This door closes a wall-type valve box, 330 mm wide and 416 mm high, on a workshop machine. Seen from the front and measured from the door's centre, it turns on two 4 mm rivets 155 mm to the left, through hinge ears flush with the box's top and bottom. Behind the rivets' axis the box's front edge lies 11 mm away, and its top and bottom are cut back to 14.5 mm near the hinge. A cam lock of 19 mm goes 123 mm right and 4 mm down, and a 12 mm toggle valve 83 mm right and 48 mm down. It must open past a right angle and keep hands and tools off the valves; 60 a year.

A flat sheet would rattle and have nothing to hinge on, so the door is a shallow tray folded from 1.5 mm DC01. It is 330 x 420 mm with an 18 mm rim. Inside, the rim measures 417 mm and slips over the 416 mm ears with 0.5 mm at each end.

The rivet holes are 4.2 mm, halfway up the rim and 10 mm from its side. As the door opens, the rim's rear corner swings on √(10² + 9²) = 13.5 mm, which passes the cut-back edges with 1 mm to spare. The box's side wall is not cut back: its inner front edge lies 8.5 mm left of the axis and 11 mm behind it, √(8.5² + 11²) = 13.9 mm away, so the corner passes it by only 0.4 mm. Paint and the rivets' play come off that, so the rim's side by the hinge must be folded no higher than 18 mm. When shut, the rim stands 2 mm off the box.

The top and bottom walls run the full width and the side walls stand between them with a 0.4 mm gap. No fold runs into another. The holes for lock and toggle have 0.3 mm of play and are cut with the blank.

CAD program (FreeCAD, mm):

```python
"""Box door. Its outer face lies on z = 0 and its rim points to +z; x runs to the left as seen from the front, so places to the right are negative."""

import FreeCAD as App
import Part
from FreeCAD import Vector

BOX_W = 330
BOX_DEPTH = 147
BOX_T = 1.5
BOX_R = 1.5
BOX_CORNER_GAP = 0.4
DOOR_H, DOOR_DEPTH, DOOR_GAP = 420, 18, 2
HINGE = (-BOX_W / 2 + 10, BOX_DEPTH + DOOR_GAP + DOOR_DEPTH / 2)
HINGE_D = 4
LOCK_AT, LOCK_D, TOGGLE_AT, TOGGLE_D = (123, -4), 19, (83, -48), 12


def wall_hole(d, depth, place, axis=Vector(0, 0, 1)):
    """Cutter for a hole along the axis at the place, reaching the depth to both sides of it."""
    return Part.makeCylinder(d / 2, 2 * depth, place - axis * depth, axis)


def rounded_box(across, along, bottom, top, radius):
    """A box centred on the z axis, with its two lower edges along y rounded."""
    box = Part.makeBox(across, along, top - bottom, Vector(-across / 2, -along / 2, bottom))
    edges = [e for e in box.Edges
             if e.CenterOfMass.z < bottom + 0.01 and abs(e.CenterOfMass.x) > across / 2 - 0.01]
    return box.makeFillet(radius, edges)


def tray(width, height, depth):
    """A folded tray on z = 0: the top and bottom walls run the full width, the side walls stand between them."""
    bend, wall = BOX_R + BOX_T, BOX_R + BOX_T + 1
    parts = []
    for angle, across, along, wide in ((0, width, height, height - 2 * (BOX_T + BOX_CORNER_GAP)), (90, height, width, width)):
        length = along - 2 * wall
        outer = rounded_box(across, length, 0, wall, bend)
        inner = rounded_box(across - 2 * BOX_T, length, BOX_T, wall, BOX_R)
        folded = [outer.cut(inner)]
        for x in (-across / 2, across / 2 - BOX_T):
            folded.append(Part.makeBox(BOX_T, wide, depth - wall, Vector(x, -wide / 2, wall)))
        parts += [s.rotated(Vector(0, 0, 0), Vector(0, 0, 1), angle) for s in folded]
    return parts[0].multiFuse(parts[1:]).removeSplitter()


door = tray(BOX_W, DOOR_H, DOOR_DEPTH)
door = door.cut(wall_hole(HINGE_D + 0.2, DOOR_H, Vector(-HINGE[0], 0, DOOR_DEPTH / 2), Vector(0, 1, 0)))
for (x, y), d in ((LOCK_AT, LOCK_D), (TOGGLE_AT, TOGGLE_D)):
    door = door.cut(wall_hole(d + 0.3, BOX_T + 1, Vector(-x, y, 0)))

result = door
Part.show(result)
```
